A robot's wheel is steered through this part, which turns a 25 mm spindle with a 6 × 6 × 14 mm key standing 2.5 mm proud, driven by a spur pinion of module 1.5 with 30 teeth, 12 mm wide, at 57 mm centres. Taking the spindle's shoulder as datum, the part is clamped between that shoulder and a bearing's inner ring 15 mm above it, while the housing's ceiling outside the bearing bore lies at 14 mm and its wall at 37 mm radius. It passes 11 N·m, at worst 25, and carries a hardened 5 mm pin at 28 mm radius that runs in a groove in the ceiling and ends the travel at 100° each way. Build 160 a year; grease stays in, and a seal keeps water out.

Centre distance and pinion fix the teeth: 2 × 57 / 1.5 − 30 = 46. They reach 72 mm across, which leaves 1 mm to the housing's wall.

At 25 N·m the tooth force is 25 / 0.0345 = 725 N. On a 12 mm face the root stress is about 725 / (12 × 1.5 × 0.4) = 100 MPa, so 42CrMo4 needs no case hardening for strength. The blank is turned, the keyway broached and the teeth hobbed, with 0.12 mm of backlash.

The teeth end 12 mm up, 2 mm below the ceiling. A hub of 35 mm goes on to 15 mm, so the bearing's ring can clamp the gear without the teeth touching the housing. The keyway is 2.8 mm deep, 0.3 more than the key stands out.

The stop pin is pressed into a reamed 4.98 mm hole through the web, between hub and tooth roots.

The model, in CadQuery:

```python
"""Steering gear."""

import math
import cadquery as cq

LEAD = 0.5
KEY = 6
DOWEL_TIGHT = 4.98
MODULE = 1.5
GEAR_TEETH = 46
BACKLASH = 0.12
FACE = 12
SPINDLE_D = 25
GEAR_L = 15
STOP_R = 28


def gear_section(module, teeth, backlash):
    """Involute teeth of 20 degrees; one tooth lies on +x."""
    pitch_r = module * teeth / 2
    base_r, root_r, tip_r = pitch_r * math.cos(math.radians(20)), pitch_r - 1.25 * module, pitch_r + module

    def half_angle(r):
        pressure = math.acos(min(base_r / r, 1))
        return math.degrees((math.pi * module - backlash) / (4 * pitch_r) + math.tan(math.radians(20)) - math.radians(20) - math.tan(pressure) + pressure)

    section = cq.Workplane("XY").moveTo(*polar(root_r, -half_angle(root_r)))
    for k in range(teeth):
        mid = 360 * k / teeth
        rise, fall = ([polar(r, mid + s * half_angle(r)) for r in (root_r, pitch_r, tip_r)] for s in (-1, 1))
        if k > 0:
            section = section.lineTo(*rise[0])
        section = (
            section.threePointArc(rise[1], rise[2])
            .lineTo(*fall[2])
            .threePointArc(fall[1], fall[0])
        )
    return section.close()


def polar(r, degrees):
    return r * math.cos(math.radians(degrees)), r * math.sin(math.radians(degrees))


GEAR, GEAR_KEYWAY = (GEAR_TEETH, SPINDLE_D, 35, GEAR_L), 2.8  # teeth, bore, hub and length


def spur_gear(teeth, bore, hub, length):
    """A gear with a hub, and a bore with a lead-in at both ends."""
    return (
        gear_section(MODULE, teeth, BACKLASH)
        .extrude(FACE)
        .union(cq.Workplane("XY").circle(hub / 2).extrude(length))
        .cut(cq.Workplane("XY").circle(bore / 2).extrude(length))
        .edges("%CIRCLE")
        .filter(lambda e: abs(e.radius() - bore / 2) < 1e-6)
        .chamfer(LEAD)
    )


keyway = cq.Workplane("XY").box(SPINDLE_D / 2 + GEAR_KEYWAY, KEY, GEAR_L, centered=(False, True, False))
stop_pin = cq.Workplane("XY").center(STOP_R, 0).circle(DOWEL_TIGHT / 2).extrude(FACE)

result = spur_gear(*GEAR).cut(keyway).cut(stop_pin)
```
